We need the rear cover that keeps water and knocks off a motor's encoder. Its joint face is zero, rearward positive.

The rear shield offers a flat land of 122 mm diameter, a 97.96 mm register 4.5 mm long that carries an O-ring, and three M4 threads on a 111 mm circle at 30°, 150° and 270° (90° is up).

Inside, the brake is 86.5 mm across and reaches to 18. The encoder, radius 28.7 mm, reaches to 37.5. Its leads loop within radius 39 mm. Two brake leads pass at radius 45.4 mm, 18° beside the top.

A shell-size 20 receptacle points up, centred at 22. It has a 38.1 mm square flange, four M3 screws 29.4 mm apart and a gasket 0.8 mm thick when squeezed; its 27 mm tail and solder cups reach 8.5 mm below the flange. The cover may extend to 59. IP65, 20,000 a year.

A thin closed shell with a tower suits die casting in A380, with one slide for the receptacle's hole. The joint face, O-ring bore and tower top are machined.

The shell starts at 95 mm diameter with 2.4 mm walls and ends at 41.5, 1.6 mm behind the encoder inside. Thirty low ribs stiffen the round part.

The tower is about 40 mm wide, enough for the 38.1 mm flange, and its top lies 52 mm above the axis. The solder cups then end at 44.3 mm, clear of the looped leads at 39. The front ones stand over the brake, whose rim at 43.25 mm leaves them only 1 mm, so the brake, not the leads, limits how low the tower can be. The room under the tower reaches to radius 48.4 mm, which lets the brake leads pass and stays inside the 98 mm O-ring bore. Near the receptacle's screws the roof is about 6 mm thick, so the M3 threads hold in the casting itself. Their holes open into the room, so the screws go in with thread sealant; without it water could follow the threads past the gasket. The flange is 4.5 mm thick and cut flat at the tower.

The model, in build123d:

```python
"""Encoder cover.

z runs rearward from the motor's front flange face, so the joint face, the brief's zero, lies at z = 106; y points up.
"""

import math
from build123d import *

FRAME = 130
LAND_TO = 106
BODY_L = 147.5
SIGNAL_AT = 128
STOCK = 0.6  # on die castings, where they are machined
DRAFT, CORE_DRAFT = 1.5, 3
LEAD = 0.5  # lead-in chamfers
SPIGOT_L = 4.5
REGISTER_D, REGISTER_TO = 98, LAND_TO + SPIGOT_L  # the rear shield's register, and the cover's bore over it
TRIO = (30, 150, 270)  # angles of the cover's screws
LAND_D, COVER_FLANGE_TO = 122, 110.5
COVER_STEP_D, COVER_STEP_TO = 102, 115
COVER_D, COVER_WALL, COVER_DRAFT, COVER_EDGE = 95, 2.4, 1, 1.5
COVER_RIB_W, COVER_RIB_H, COVER_RIB_PITCH, COVER_RIB_FIRST, COVER_RIBS = 3.8, 1.3, 10, 125, 30
TOWER_W, TOWER_TOP = 40, 52
TOWER_ROOM_R, TOWER_ROOF = 48.4, 7  # the room stays inside the O-ring's bore
COVER_PCD = 111
COVER_HOLE = 4.5
MS_PITCH = 29.4
MS_CUTOUT = 29


def polar(radius, angle):
    return radius * math.cos(math.radians(angle)), radius * math.sin(math.radians(angle))


def turn(point, angle):
    c, s = polar(1, angle)
    return point[0] * c - point[1] * s, point[0] * s + point[1] * c


def lean(length, angle):
    """What a wall of that length gives way at that draft."""
    return length * math.tan(math.radians(angle))


def ring_of(points, count):
    return [turn(p, 360 * k / count) for k in range(count) for p in points]


COVER_BOLTS = [polar(COVER_PCD / 2, a) for a in TRIO]
MS_BOLTS = ring_of([(MS_PITCH / 2, MS_PITCH / 2)], 4)


def flat(corners, plane=Plane.XY):
    """A sketch through corners (x, y) or (x, y, radius)."""
    with BuildSketch(plane) as sketch:
        Polygon(*[c[:2] for c in corners], align=None)
        for radius in {c[2] for c in corners if len(c) > 2}:
            spots = [c[:2] for c in corners if c[2:] == (radius,)]
            fillet([v for v in sketch.vertices() if any(math.dist((v.X, v.Y), s) < 1e-4 for s in spots)], radius)
    return sketch.sketch


def section(points):
    """A half section (radius, z), to be revolved about z."""
    return flat(points, Plane.XZ)


def keyhole(z, diameter, width, top, corner=2):
    """A disc with a tongue that reaches up to the receptacle's tower."""
    with BuildSketch(Plane.XY.offset(z)) as sketch:
        Circle(diameter / 2)
        with Locations((0, top / 2)):
            RectangleRounded(width, top, corner)
        fillet([v for v in sketch.vertices() if abs(math.hypot(v.X, v.Y) - diameter / 2) < 1e-4 and abs(abs(v.X) - width / 2) < 1e-4], 1.5)
    return sketch.sketch


STANDING = (Align.CENTER, Align.CENTER, Align.MIN)
HANGING = (Align.CENTER, Align.CENTER, Align.MAX)
UPRIGHT = Rot(-90, 0, 0)  # z points to the receptacles' side


def core_pin(diameter, length, draft=DRAFT):
    """A tapered pin of the die, standing on z = 0 with its thick end."""
    with BuildPart() as pin:
        Cone(diameter / 2, diameter / 2 - lean(length, draft), length, align=STANDING)
    return pin.part


COVER_FROM, COVER_SEAT_TO = LAND_TO - STOCK, REGISTER_TO + LEAD
COVER_SEAT = [(REGISTER_D / 2 + LEAD, LAND_TO), (REGISTER_D / 2, LAND_TO + 1), (REGISTER_D / 2, COVER_SEAT_TO), (COVER_D / 2 - COVER_WALL - 1, COVER_SEAT_TO)]


def cover_room():
    seat = (REGISTER_D - STOCK) / 2
    with BuildPart() as room:
        with BuildSketch(Plane.XY.offset(COVER_FROM)):
            Rectangle(TOWER_W - 2 * COVER_WALL + 0.8, TOWER_TOP, align=(Align.CENTER, Align.MIN))
            Circle(TOWER_ROOM_R, mode=Mode.INTERSECT)
            Circle(COVER_D / 2 - COVER_WALL)
        extrude(amount=BODY_L - COVER_WALL - COVER_FROM, taper=COVER_DRAFT + 0.3)
        fillet(room.faces().sort_by(Axis.Z)[-1].edges(), 0.8)
        with Locations((0, 0, COVER_FROM)):
            add(core_pin(2 * seat, COVER_SEAT_TO - STOCK - COVER_FROM))
    return room.part


def tower_core(length=12):
    """The cored hole for the receptacle, widening outward."""
    r = MS_CUTOUT / 2 - 0.8
    with BuildPart() as core:
        with Locations(Pos(0, TOWER_TOP - TOWER_ROOF - 1, SIGNAL_AT) * UPRIGHT):
            Cone(r, r + lean(length, 4), length, align=STANDING)
    return core.part


def cover_casting():
    face = COVER_FROM
    length = BODY_L - face
    roof = TOWER_TOP + STOCK / 2 + lean(length, COVER_DRAFT)
    with BuildPart() as casting:
        extrude(keyhole(face, COVER_D, TOWER_W + lean(length, COVER_DRAFT), roof, 2.5), length, taper=COVER_DRAFT)
        fillet([e for e in casting.faces().sort_by(Axis.Z)[-1].edges() if e.geom_type == GeomType.CIRCLE and e.radius > TOWER_W], COVER_EDGE / 2)
        with BuildSketch(Plane.XY.offset(face)):
            with PolarLocations(COVER_D / 2 + COVER_RIB_H - 2, COVER_RIBS, COVER_RIB_FIRST, COVER_RIB_PITCH * COVER_RIBS):
                Rectangle(4, COVER_RIB_W)
        extrude(amount=length - COVER_EDGE, taper=COVER_DRAFT)
        land, step = LAND_D / 2, COVER_STEP_D / 2
        revolve(section([(0, face), (land, face), (land - lean(COVER_FLANGE_TO - face, CORE_DRAFT), COVER_FLANGE_TO, 0.8), (step, COVER_FLANGE_TO, 0.8),
                         (step - lean(COVER_STEP_TO - COVER_FLANGE_TO, CORE_DRAFT), COVER_STEP_TO, 1.5), (0, COVER_STEP_TO)]), Axis.Z)
        split(bisect_by=Plane((0, roof, face), z_dir=(0, *polar(1, COVER_DRAFT))), keep=Keep.BOTTOM)  # the flange is flat where the tower stands
        add(cover_room(), mode=Mode.SUBTRACT)
        add(tower_core(), mode=Mode.SUBTRACT)
    return casting.part


with BuildPart() as cover:
    add(cover_casting())
    split(bisect_by=Plane.XY.offset(LAND_TO))
    revolve(section([(0, LAND_TO), *COVER_SEAT, (0, COVER_SEAT_TO)]), Axis.Z, mode=Mode.SUBTRACT)
    with Locations(Pos(0, TOWER_TOP, SIGNAL_AT) * UPRIGHT):
        Box(FRAME, FRAME, 5, align=STANDING, mode=Mode.SUBTRACT)
        Cylinder(MS_CUTOUT / 2, TOWER_ROOF + 2, align=HANGING, mode=Mode.SUBTRACT)
        with Locations(*MS_BOLTS):
            Cylinder(3 / 2, TOWER_ROOF + 2, align=HANGING, mode=Mode.SUBTRACT)
    with Locations(*[(*p, COVER_FLANGE_TO) for p in COVER_BOLTS]):
        Hole(COVER_HOLE / 2, COVER_FLANGE_TO - LAND_TO)

result = cover.part
```
